A drone's spray tank, 4,000 a year, holds about 15 L of crop chemicals and is lifted in and out by one gloved hand, some 17 kg full. In mm from the ground under the rotor centre (x right, y aft, z up), it stands on four pads 20 x 50 at (±58,-130) and (±113,70), z 298.5, and reaches down through a frame opening 203 x 112 centred at y 50.5, between z 236 and 294. Below, at (0,40), a screwed valve with a 29.6 mm cup seals at z 80 and holds a strainer in a 20 mm bore; a latch bolt 14 wide and 8 thick enters 7.5 mm from the left at y 72, with its flat underside at z 226. A screw cap for an 82 mm neck goes on top, a panel stands ahead at y -187 and a battery behind at y 126.

HDPE resists the chemicals, and blow moulding makes belly, handle and both necks in one hollow piece without a seam to weld.

Most of the volume sits above the pads. A sump 200 mm wide and 109 mm deep drops through the frame with 1.5 mm a side, which keeps the load low and guides the tank home. Its floor falls 6% from both sides to the centre line, where the outlet is, so little mix is left behind.

The mould parts in the plane of the 24 mm handle, so handle, filler and outlet can all be pinched off together. Edges are rounded to 10 mm, because a blown wall thins in sharp corners. The threads are flat, two turns at 4 mm pitch and 1.5 mm deep. A pocket in the sump's side takes the latch bolt. The neck face is machined and the outlet drilled to 20 mm.

A gloved hand needs an opening of some 125 x 50, and the handle's is 125 mm long and 50 mm high. The grip's middle is at y 7.5 and the full tank's weight acts near y 0, so the wrist has only 17 x 9.81 x 0.0075 = 1.3 N m to hold level. To make room, the filler stands ahead of the handle, at y -130, with 10 mm between neck and handle for the cap's skirt. With the filler behind, the opening would be only about 90 x 35 and the grip's middle at y -56: the wrist would have to hold 17 x 9.81 x 0.056 = 9.3 N m, or the tank would hang some 18° tail down and not enter the frame.

I aim for a 2.5 mm wall. The sump's floor corners stretch most and may come out near 0.8 mm, so the parison is made thickest there and first articles are measured.

For the sump's two broad walls, about 200 x 200, 2.5 mm is too thin. With some 245 mm of liquid above their middle they would bulge about 3 mm each, twice the gap to the frame, and a full tank would rub on its way in and out. These walls are 4 mm thick, which brings the bulge down to about 1 mm and leaves 0.5 mm a side. The added 1.5 mm lies inside and costs about 110 g of HDPE and 0.1 L of room; a shaped die makes the parison thicker on these two sides.

The part in CadQuery (millimetres):

```python
"""Tank."""

import math
from itertools import combinations
import cadquery as cq

WALL = 2.5
DRAFT = 1
ARM_Z = 265
CLAMP_H = 26
PLATE_T = 2.5
LOWER_Z, UPPER_Z = ARM_Z - CLAMP_H, ARM_Z + CLAMP_H
BELLY_Z, DECK_Z = LOWER_Z - PLATE_T, UPPER_Z + PLATE_T
TANK_PAD = (20, 50, 5)
TANK_Z, TANK_ROUND, TANK_BLEND = DECK_Z + TANK_PAD[2], 10, 3
TANK_CORNERS = [(72, -166, TANK_Z), (123, -85, TANK_Z), (122, 102, TANK_Z), (104, 120, TANK_Z),
                (90, -178, 328), (153, -85, 328), (146, 100, 328), (112, 121, 328), (0, -181, 328), (0, 123, 328),
                (92, -176, 404), (153, -85, 388), (143, 100, 368), (106, 121, 400), (0, -179, 406), (0, 123, 428),
                (116, -72, 437), (118, 96, 412), (74, -128, 440), (76, 108, 444), (0, -130, 442), (0, 116, 446), (74, -60, 445), (0, -60, 447)]
SUMP_Z, SUMP_X, SUMP_WALL = 96, 100, 4  # the wall is that of its two broad sides, which would bulge and rub if thinner
SUMP_CORNERS = [(x, y, z) for x, y in ((SUMP_X, -2), (SUMP_X, 103), (0, -4), (0, 105)) for z in (325, SUMP_Z + 0.06 * x)]  # close to 15 litres in all
HANDLE_D, HANDLE_BEND, HANDLE_PATH = 24, 22, [(-67, 425), (-67, 509), (82, 509), (82, 425)]  # opens 125 x 50 for a gloved hand, over the full tank's weight
BADGE, BADGE_AT, BADGE_LEAN, BADGE_BEVEL = (46, 36, 10, 0.6), (0, 123, 390), -90, 60
FILLER_Y, FILLER_D, FILLER_FROM, FILLER_TOP = -130, 82, 390, 495  # starts inside the belly, under its front slope
OUTLET_Y, OUTLET_D, OUTLET_Z, OUTLET_BORE = 40, 29, 80, 20
NECK_PITCH, NECK_TURNS, RIDGE_DEPTH, RIDGE_CREST, RIDGE_FLANK, RIDGE_RUN_ON = 4, 2, 1.5, 1.6, 10, 15  # flat closure threads
FILLER_THREAD = 482
OUTLET_THREAD = 83
LATCH = (32, 20, 13)
LATCH_GAP, TANK_LATCH_Y, LATCH_POCKET = 2.5, 72, (28, 22, 10)


def tan(degrees):
    return math.tan(math.radians(degrees))


def both(points):
    """Points of the right side and their twins on the left."""
    return [(side * x, *rest) for x, *rest in points for side in (1, -1)]


def pad(base, length, width, corner, root, tip, angle=DRAFT):
    """A drafted block with round corners that has its sizes at the root."""
    height = tip - root
    plan = cq.Sketch().rect(length, width).vertices().fillet(max(corner, height * tan(angle) + 0.3))
    return base.workplane(offset=root).placeSketch(plan).extrude(height, taper=angle)


def faceted(corners, inset=0):
    """The convex faceted body over these corners, with every facet moved inward by inset."""
    points, facets = [cq.Vector(*p) for p in dict.fromkeys(corners)], {}
    for a, b, c in combinations(points, 3):
        normal = (b - a).cross(c - a)
        if normal.Length > 1e-6:
            for way in (normal.normalized(), normal.normalized() * -1):
                (i, j, k), reach = way.toTuple(), way.dot(a)
                if all(i * x + j * y + k * z < reach + 1e-6 for x, y, z in corners):
                    facets[round(i, 5), round(j, 5), round(k, 5)] = cq.Plane(a - way * inset, normal=way)
    body = cq.Workplane("XY").box(2000, 2000, 2000)
    for facet in facets.values():
        body = body.cut(cq.Workplane(facet).box(5000, 5000, 5000, centered=(True, True, False)))
    return body


def swollen(core, thickness):
    """The solid core grown by thickness, with round edges and corners."""
    skins = core.solids().shell(thickness).shells().vals()
    outer = max(skins, key=lambda skin: skin.BoundingBox().DiagonalLength)
    return cq.Workplane(obj=cq.Solid.makeSolid(outer))


def ridge(d, start):
    """A neck's thread; both ends run on some degrees past the mould's seam."""
    more = RIDGE_RUN_ON / 360
    r, sunk = d / 2, 0.4
    low, turns = start - more * NECK_PITCH, NECK_TURNS + 2 * more
    crest = RIDGE_CREST / 2
    foot = crest + (RIDGE_DEPTH + sunk) * tan(RIDGE_FLANK)
    path = cq.Wire.makeHelix(NECK_PITCH, turns * NECK_PITCH, r, center=cq.Vector(0, 0, low))
    section = [(r - sunk, low - foot), (r + RIDGE_DEPTH, low - crest), (r + RIDGE_DEPTH, low + crest), (r - sunk, low + foot)]
    thread = cq.Workplane("XZ").polyline(section).close().sweep(path, isFrenet=True)
    return thread.rotate((0, 0, 0), (0, 0, 1), 90 - RIDGE_RUN_ON)


def latch_pocket(grow=0):
    """The latch's pocket in the sump's side; its ledge lies 1 under the bolt's tip."""
    wide, high, deep = LATCH_POCKET
    base = cq.Workplane("YZ", origin=(-SUMP_X - LATCH_GAP, TANK_LATCH_Y, BELLY_Z - LATCH[2] + high / 2 + 1))
    pocket = pad(base, wide + 2 * grow, high + 2 * grow, 4 + grow, 0, LATCH_GAP + deep + grow, 3 * DRAFT)
    return pocket.faces(">X").edges().fillet(1 + grow)


def tank_handle(inset=0):
    (back, foot), (_, top), (front, end) = HANDLE_PATH[:2] + HANDLE_PATH[3:]
    path = (
        cq.Workplane("YZ")
        .moveTo(back, foot)
        .lineTo(back, top - HANDLE_BEND)
        .tangentArcPoint((HANDLE_BEND, HANDLE_BEND))
        .lineTo(front - HANDLE_BEND, top)
        .tangentArcPoint((HANDLE_BEND, -HANDLE_BEND))
        .lineTo(front, end)
    )
    return cq.Workplane("XY", origin=(0, back, foot)).circle(HANDLE_D / 2 - inset).sweep(path)


def tank_body(inset=0):
    """The blown form: body, sump, hollow handle, filler neck, outlet neck, badge and the latch's pocket."""
    more = inset * (SUMP_WALL / WALL - 1)  # thickens the sump's broad walls inward
    sump_corners = [(x, y + math.copysign(more, OUTLET_Y - y), z) for x, y, z in SUMP_CORNERS]
    belly, sump = (swollen(faceted(both(corners), TANK_ROUND), TANK_ROUND - inset) for corners in (TANK_CORNERS, sump_corners))
    filler = (
        cq.Workplane("XY", origin=(0, FILLER_Y, FILLER_FROM))
        .circle(FILLER_D / 2 - inset)
        .extrude(FILLER_TOP + inset - FILLER_FROM)
    )
    outlet = (
        cq.Workplane("XY", origin=(0, OUTLET_Y, OUTLET_Z + inset))
        .circle(OUTLET_D / 2 - inset)
        .extrude(30 - inset)
    )
    if inset:
        outlet = outlet.faces("<Z").edges().fillet(inset / 2)

    body = belly
    for limb in (sump, filler, tank_handle(inset), outlet):
        skins = limb.shells().val(), body.shells().val()

        def on_seam(edge):
            middle = cq.Vertex.makeVertex(*edge.positionAt(0.5).toTuple())
            return all(skin.distance(middle) < 0.002 for skin in skins)

        body = body.union(limb).edges().filter(on_seam).fillet(TANK_BLEND + inset)

    badge = (
        pad(cq.Workplane("XY"), BADGE[0] - inset / 2, BADGE[1] - inset / 2, BADGE[2], -WALL - inset, BADGE[3] - inset, BADGE_BEVEL)
        .rotate((0, 0, 0), (1, 0, 0), BADGE_LEAN)
        .translate(BADGE_AT)
    )
    return body.union(badge).cut(latch_pocket(inset))


def tank_form():
    return (
        tank_body()
        .union(ridge(FILLER_D, FILLER_THREAD).translate((0, FILLER_Y, 0)))
        .union(ridge(OUTLET_D, OUTLET_THREAD).translate((0, OUTLET_Y, 0)))
    )


bore = cq.Workplane("XY", origin=(0, OUTLET_Y, OUTLET_Z)).circle(OUTLET_BORE / 2).extrude(2 * WALL, both=True)

result = tank_form().cut(tank_body(WALL)).cut(bore)
```
